- First gear stage of a toy robot's shoulder: it turns a gear wheel from a small motor, and must hold the raised arm when the motor is off.
- Datum: the motor's front face, measured along its shaft.
- Shaft: 2 mm steel, knurled, ending at 9 mm. Up to 13,000 rpm, both ways.
- Wheel: nylon, 30 straight teeth of module 0.5, 2.2 mm wide, 15.65 mm over the tips; teeth 0.61 mm thick on the 15 mm pitch circle. Its axis crosses the shaft's at a right angle, 9.93 mm away, 9.5 mm from the datum. One motor turn moves it one tooth.
- Thrust along the shaft: 2.8 N either way, from 0.27 N m at the arm through 12.96:1.
- Free length on the shaft: 2 to 15 mm.
- Lightly greased, indoors. Two per robot, 200,000 a year.

One tooth per turn means a single-start thread with a lead of π x 0.5 = 1.57 mm. On a 5 mm pitch diameter the thread climbs at 5.7°, a slope of 0.10. Dry, acetal on nylon rubs at about 0.2, and the wheel could not drive the worm. Greased, that can fall to about 0.05, and below 0.10 x cos 20° = 0.094 the thread no longer locks: at 0.05, the 2.8 N turns the shaft with 2.8 x 2.5 x 0.047 = 0.33 N mm, which only the motor's own drag resists. So the thread alone is not sure to hold the arm. Before the mould is cut, a greased drive must be shown to keep the raised arm up with the motor off; if it creeps, the grease stays and the shaft needs a brake: a felt washer, squeezed into the free millimetre between motor and worm, that drags with at least 0.33 N mm, which the motor must then overcome as well.

The wheel's teeth are straight, yet cross a sloping thread: over 2.2 mm that takes 0.22 mm. I cut the groove 0.12 mm wider than half the lead. Where the teeth run it is about 0.85 mm wide, leaving 0.24 mm beside a 0.61 mm tooth.

The worm is 10 mm long and sits at 3 to 13 mm, which covers practically the whole stretch where the wheel's teeth reach the thread. Its 1.92 mm bore presses onto 6 mm of shaft, with a small lead-in at the mouth.

Acetal runs well against nylon. The mould splits along the axis, and a side pin forms the blind bore.

The part in build123d (millimetres):

```python
"""Worm. Z runs along the shaft, away from the motor; Z = 0 is the bore's mouth, 3 mm from the motor's front face."""

import math
from build123d import *

MODULE = 0.5
PRESSED = 1.92
WORM_D = 5
WORM_L = 10


def tan(degrees):
    return math.tan(math.radians(degrees))


def polar(r, degrees):
    return r * math.cos(math.radians(degrees)), r * math.sin(math.radians(degrees))


PLACES = {"X": lambda w: lambda u, v: Vector(w, u, v), "Y": lambda w: lambda u, v: Vector(u, w, v), "Z": lambda w: lambda u, v: Vector(u, v, w)}


def rod(at, d, start, end, draft=0.0, along="Y"):
    """A round post of diameter d at start, narrowing towards end by the draft angle."""
    seam = PLACES[along](0)(*polar(1, 37))
    plane = Plane(PLACES[along](start)(*at), x_dir=seam, z_dir=PLACES[along](end - start)(0, 0))
    length = abs(end - start)
    return Solid.make_cone(d / 2, d / 2 - tan(draft) * length, length, plane) if draft else Solid.make_cylinder(d / 2, length, plane)


def turned(profile, at=Plane.XY, seam=90):
    """A solid of revolution about the plane's Z from (radius, z) points; a point with a third number lies on an arc."""
    points, edges = [at.from_local_coords((*polar(p[0], seam), p[1])) for p in profile], []
    for k, p in enumerate(profile):
        if len(p) == 2:
            arc = len(profile[(k + 1) % len(profile)]) == 3
            edges.append(Edge.make_three_point_arc(*(points[(k + i) % len(points)] for i in range(3))) if arc else Edge.make_line(points[k], points[(k + 1) % len(points)]))
    return Solid.revolve(Face(Wire(edges)), 360, Axis(at.origin, at.z_dir))


lead, root, tip = math.pi * MODULE, WORM_D / 2 - 1.2 * MODULE, WORM_D / 2 + 0.9 * MODULE
half = lambda r: lead / 4 + 0.06 + (r - WORM_D / 2) * tan(20)
groove = Face(Wire.make_polygon([(root, 0, -half(root)), (tip + 0.1, 0, -half(tip + 0.1)), (tip + 0.1, 0, half(tip + 0.1)), (root, 0, half(root))]))
turn = Solid.sweep(groove, Wire([Edge.make_helix(lead, lead, WORM_D / 2)]), is_frenet=True)
with BuildPart() as part:
    add(rod((0, 0), 2 * tip, 0, WORM_L, along="Z"))
    for k in range(-1, round(WORM_L / lead) + 1):
        add(Pos(0, 0, k * lead) * turn, mode=Mode.SUBTRACT)
    add(turned([(0, -1), (PRESSED / 2 + 0.2, -1), (PRESSED / 2 + 0.2, 0), (PRESSED / 2, 0.3), (PRESSED / 2, WORM_L - 1.2), (0, WORM_L - 1.2)]), mode=Mode.SUBTRACT)

result = part.part
```
